- Pivot between a drone's swinging keel fin and the ballast bulb under it. The bulb stays level while the fin swings through 90 degrees.
- The fin's tip is 20 mm thick. It has two flanged plastic bushes of 12 mm bore, 22 mm over their flanges.
- The bulb hangs from two stainless plates, each 4 mm thick, with 12 mm holes. Their inner faces are 22.4 mm apart, and a block lower down sets that distance.
- The plates must not be pinched onto the bushes.
- The load is a bulb of about 36 kg; allow three times its weight in a seaway.
- Always under sea water. It must come out with ordinary spanners.
- 20 a year.

Strength is no problem. Three times 36 kg is 1,060 N, shared by two sections of 113 mm²: under 5 MPa in shear. The 12 mm diameter comes from the bushes. Sea water and the stainless plates ask for 316, and a round part with a thread is turned.

The care goes into keeping the joint free. The plates measure 30.4 mm over their outer faces, and the plain shank, 11.95 mm in diameter, is 30.8 mm long, so that plates up to 0.2 mm over their thickness stay free. Beyond it the pin steps down to an M8 thread, so that a washer and nut tighten against the shoulder and not against the plates. An M10 thread would fail here: the shoulder's 0.5 mm chamfer leaves a flat 10.95 mm across, and an M10 washer has a bore of 10.5 mm, so it would bear on a ring only 0.2 mm wide, which would crush and let the nut pinch the plates. The M8 washer has a bore of 8.4 mm, and its ring is 1.3 mm wide.

A relief 4 mm long and 6 mm in diameter lets the thread finish before the shoulder. It is hidden by a 4 mm thick washer. The threaded end is 19 mm long, enough for washer and locking nut.

The head is 21 mm wide and 4 mm high, with two flats 17 mm apart for a spanner.

CAD program (CadQuery, mm):

```python
"""Bulb pin."""

import cadquery as cq

RAM_PIN = 16
RAM_FORK = 40
KEEL_PIN = 30
CASE_GAP = 12.2
CASE_STUB = 14
HANGER = 4
HANGER_GAP = 11.2
HANGER_OVER = 0.2  # each plate may be so much over its thickness and still hang free
BULB_PIN = 12
PITCH = {3: 0.5, 4: 0.7, 5: 0.8, 6: 1, 8: 1.25, 10: 1.5, 12: 1.75, 16: 1.5, 20: 1.5, 32: 1.5}
SIDES = (1, -1)  # the two flats on the head


def turned(steps, bore=0, start=0, edge=0.5):
    """A body about z from (diameter, length) steps, with a chamfer on every outer corner and at both mouths."""
    points, z = [], start
    for k, (d, length) in enumerate(steps):
        before, after, r = steps[k - 1][0] if k else 0, steps[k + 1][0] if k + 1 < len(steps) else 0, d / 2
        points += [(r - edge, z), (r, z + edge)] if edge and d - before > 3 * edge else [(r, z)]
        z += length
        points += [(r, z - edge), (r - edge, z)] if edge and d - after > 3 * edge else [(r, z)]
    r = bore / 2
    points += [(r + edge, z), (r, z - edge), (r, start + edge), (r + edge, start)] if bore and edge else [(r, z), (r, start)]
    return cq.Workplane("XZ").polyline(points).close().revolve(360, (0, 0, 0), (0, 1, 0))


PIN_HEAD, PIN_FLAT, RELIEF = 4, 2, 4
HEADED_PINS = {  # diameter, grip, thread and its length, head
    "Keel pin": (KEEL_PIN, 2 * (CASE_GAP + CASE_STUB), 20, 17, 40), "Ram pin": (RAM_PIN, RAM_FORK, 12, 24, 23), "Bulb pin": (BULB_PIN, 2 * (HANGER_GAP + HANGER + HANGER_OVER), 8, 19, 21)}


def headed_pin(d, grip, thread, length, head):
    """The head lies on z = 0; the nut draws a thick washer, which covers the thread's relief, against the shoulder, and so leaves the joint free."""
    pin = turned([(thread, length - RELIEF), (thread - 1.6 * PITCH[thread], RELIEF), (d - 0.05, grip), (head, PIN_HEAD)], 0, -grip - length)
    flats = (
        cq.Workplane("XY")
        .pushPoints([(side * head / 2, 0) for side in SIDES])
        .box(2 * PIN_FLAT, head, PIN_HEAD, centered=(True, True, False))
    )
    return pin.cut(flats)


result = headed_pin(*HEADED_PINS["Bulb pin"])
```
